Each wheel of a small robot is driven through the body wall by its own gearmotor. This housing joins motor, wheel bearing and wall in line.

Depths run inward from the wall's outer face, on the axle's axis.

- Wall: 3.04 mm thick, with a 34.3 mm hole on the axis and four 6.8 mm holes on a 44.5 × 30 mm rectangle for 1/4-20 bolts from outside. It is flat to 27 mm below the axis.
- Bearing: 28.575 mm ring reaching 6.37 mm deep; its flange stays outside.
- Motor plate: outer face at 61.59 mm, 25 mm bore, #4-40 threads on the same rectangle, with 1.59 mm spacers. Four screw heads, 7 mm across and 4 mm high, stand on it on a 35 mm circle, at 45° to the horizontal.
- A 25.4 mm collar between them enters through the bearing seat. Its set screw is reached from above. The 12.67 mm axle runs through it to 62.25 mm, and a 14 mm clip on the motor's shaft begins at 62.75 mm.
- Loads: 270 N on the bearing, 8.8 N m from the motor.
- 800 a year, assembled without alignment fixtures.

With no fixtures, this part has to do the centring. Rectangular 6061-T6 tube, 76.2 × 63.5 × 6.35 mm and cut 47.6 mm long, already gives two parallel walls and an open top for the set-screw key. It ends 23.8 mm below the axis, on the flat of the wall.

The outer face is milled down 3.04 mm round a 34 mm boss, which stands in the wall's hole. The bearing therefore gets the full 6.35 mm of seat, bored to 28.55 mm for a light press. The 3.3 mm left beside the boss takes self-clinching nuts for the wall bolts.

The inner face is milled down 3.5 mm round a 24.95 mm spigot, which enters the plate's bore by 1.9 mm. Four 7.5 mm holes admit the screw heads, with 0.25 mm of play all round. The #4-40 screws have only 0.18 mm in their 3.2 mm holes, and stand further out, so it is they that key the plate: 8.8 N m is 82 N on each. Across the 1.59 mm spacer that bends their 2.07 mm core with 150 MPa, which a socket cap screw of alloy steel bears easily. Boss, seat and the 16 mm axle passage are cut from one side, and the spigot is set up on that passage.

The part in FreeCAD (millimetres):

```python
"""Motor tube. The end of the outer boss lies on z = 0, flush with the wall's outer face; z points outward and y up. It is open at top and bottom, for the inner collar and its key."""

import math
import FreeCAD as App
import Part
from FreeCAD import Vector

TUB_T = 3.04
TUBE_W, TUBE_DEEP, TUBE_H, TUBE_T = 76.2, 63.5, 47.6, 6.35  # as sawn; both faces are milled down round a boss
TUBE_BOLTS = (44.5, 30)
CLINCH_HOLE = 8.73
BOSS_D = 34
SPIGOT_D, SPIGOT_H, TUBE_PASSAGE = 24.95, 3.5, 16  # the inner boss centres the motor plate
HEAD_HOLE = 7.5  # the heads of the gearbox screws stand in the tube's wall
PLATE_SCREW_HOLE = 3.2
BEARING_SEAT = 28.55  # P7
GEARBOX_PCD = 35
SEAT_LEAD_IN = 0.3


def grid(dx, dy):
    """The four corners of a centred pattern."""
    return [(i * dx / 2, j * dy / 2) for i in (1, -1) for j in (-1, 1)]


def polar(r, angle, centre=(0, 0)):
    return centre[0] + r * math.cos(math.radians(angle)), centre[1] + r * math.sin(math.radians(angle))


def four_on(circle):
    return [polar(circle / 2, 45 + 90 * k) for k in range(4)]


inner_end = -TUBE_DEEP
tube = Part.makeBox(TUBE_W, TUBE_H, TUBE_DEEP, Vector(-TUBE_W / 2, -TUBE_H / 2, inner_end))
tube = tube.cut(Part.makeBox(TUBE_W - 2 * TUBE_T, TUBE_H, TUBE_DEEP - 2 * TUBE_T,
                             Vector(-TUBE_W / 2 + TUBE_T, -TUBE_H / 2, inner_end + TUBE_T)))
for z, boss, step in ((-TUB_T, BOSS_D, TUB_T), (inner_end, SPIGOT_D, SPIGOT_H)):
    milled = Part.makeBox(TUBE_W, TUBE_H, step, Vector(-TUBE_W / 2, -TUBE_H / 2, z))
    tube = tube.cut(milled.cut(Part.makeCylinder(boss / 2, step, Vector(0, 0, z))))

ends = [e for e in tube.Edges if min(abs(e.CenterOfMass.z), abs(e.CenterOfMass.z - inner_end)) < 1e-4]
tube = tube.makeChamfer(SEAT_LEAD_IN, ends)

# seat of an FR8 bearing
tube = tube.cut(Part.makeCylinder(BEARING_SEAT / 2, TUBE_T, Vector(0, 0, -TUBE_T)))
tube = tube.cut(Part.makeCone(BEARING_SEAT / 2, BEARING_SEAT / 2 + SEAT_LEAD_IN, SEAT_LEAD_IN,
                              Vector(0, 0, -SEAT_LEAD_IN)))

holes = [Part.makeCylinder(CLINCH_HOLE / 2, TUBE_T, Vector(x, y, -TUBE_T)) for x, y in grid(*TUBE_BOLTS)]
for spots, d in (([(0, 0)], TUBE_PASSAGE), (four_on(GEARBOX_PCD), HEAD_HOLE), (grid(*TUBE_BOLTS), PLATE_SCREW_HOLE)):
    holes += [Part.makeCylinder(d / 2, TUBE_T, Vector(x, y, inner_end)) for x, y in spots]
tube = tube.cut(holes)

result = tube
Part.show(result)
```
